Please design the threaded ring through which a drone's spray tank is filled.

The tank is rotomoulded HDPE with a 2.6 mm wall. It offers a flat round seat, 88 mm across over a 1 mm edge radius, with a 74 mm hole in its middle; that seat is the datum. The join must be tight against pesticide for the life of the tank, and no screws may pierce the wall.

The screw cap has a right-hand thread of 4 mm pitch, with ridges that reach in to 86.7 mm diameter from a bore of 88.2 mm. Closed, its inner face stands 17 mm above the seat, and a 3 mm sponge gasket under it should be squeezed to 2 mm. The middle of its ridge then climbs in two full turns from 3.3 mm to 11.3 mm above the seat, and its skirt ends 1.4 mm above the seat. Hirers will overtighten it by hand, and fill from cans in a hurry, so keep the opening near 70 mm.

2,000 a year.

A permanent joint without screws means welding, so the neck is HDPE like the tank, spun on to its seat. Injection moulding gives the true thread that a rotomoulded wall cannot.

A pilot of 73.8 mm, 2.4 mm long, centres the neck in the 74 mm hole. The flange covers the full 88 mm seat and is 1.4 mm thick at its edge. The neck stands 15 mm high, which leaves 2 mm for the squeezed gasket under the cap.

The thread is 88 mm outside with 4 mm pitch. It overlaps the cap's ridges by 0.65 mm a side for two full turns, so a hard twist is spread round the neck. Its flanks lean 25°. The wall behind it is about 3.3 mm, and its flat top is the gasket's seat. The bore narrows from 79 mm at the mouth to about 71 mm at the pilot.

CAD program (CadQuery, mm):

```python
"""Filler neck. z = 0 is the face that is welded; a pilot centres it in the tank's hole."""

import math
import cadquery as cq

DRAFT = 1
LEAD_IN = 0.5
NECK_STUB_D = 88
NECK_SEAT_Z = 262
NECK_Z = 277
NECK_HOLE = 74
NECK_BORE = 79
FITTING_T, NECK_FLANGE_T, PILOT_L, PILOT_T, PILOT_PLAY = 2, 1.4, 2.4, 1.6, 0.2
NECK_D, NECK_PITCH, NECK_THREAD_Z = 88, 4, NECK_Z - 10.5
THREAD_TURNS = 2
THREAD_FLANK = 25
THREAD_H = 1.2
THREAD_LAND = 0.8
THREAD_CROWN = 0.1
THREAD_PLAY = 0.1


def tan(degrees):
    return math.tan(math.radians(degrees))


def thread_ridge(crest, pitch, inward=False):
    """A right-hand ridge from z = 0 up, in single turns, on a neck or inside a cap; its foot reaches into what carries it."""
    def flank(depth, side):
        return crest / 2 + (depth if inward else -depth), side * (THREAD_LAND / 2 + depth * tan(THREAD_FLANK))

    high = THREAD_H + THREAD_PLAY
    sides = [flank(THREAD_CROWN, -1), flank(high, -1), flank(high, 1), flank(THREAD_CROWN, 1)]
    turn = (
        cq.Workplane("XZ")
        .polyline(sides)
        .threePointArc((crest / 2, 0), sides[0])
        .close()
        .sweep(cq.Wire.makeHelix(pitch, pitch, crest / 2), isFrenet=True)
    )
    return turn.newObject([turn.val().translate(cq.Vector(0, 0, k * pitch)) for k in range(THREAD_TURNS)])


root, high, pilot = NECK_D / 2 - THREAD_H, NECK_Z - NECK_SEAT_Z, (NECK_HOLE - PILOT_PLAY) / 2
neck = (
    cq.Workplane("XZ")
    .polyline([
        (pilot - PILOT_T, -PILOT_L), (pilot - LEAD_IN, -PILOT_L), (pilot, LEAD_IN - PILOT_L), (pilot, 0), (NECK_STUB_D / 2, 0), (NECK_STUB_D / 2, NECK_FLANGE_T),
        (root, FITTING_T), (root, high), (NECK_BORE / 2, high), (NECK_BORE / 2 - high * tan(DRAFT), 2 * FITTING_T), (pilot - PILOT_T + LEAD_IN / 2, FITTING_T)])
    .close()
    .revolve(360, (0, 0, 0), (0, 1, 0))
    .union(thread_ridge(NECK_D, NECK_PITCH).translate((0, 0, NECK_THREAD_Z - NECK_SEAT_Z)))
)

result = neck
```
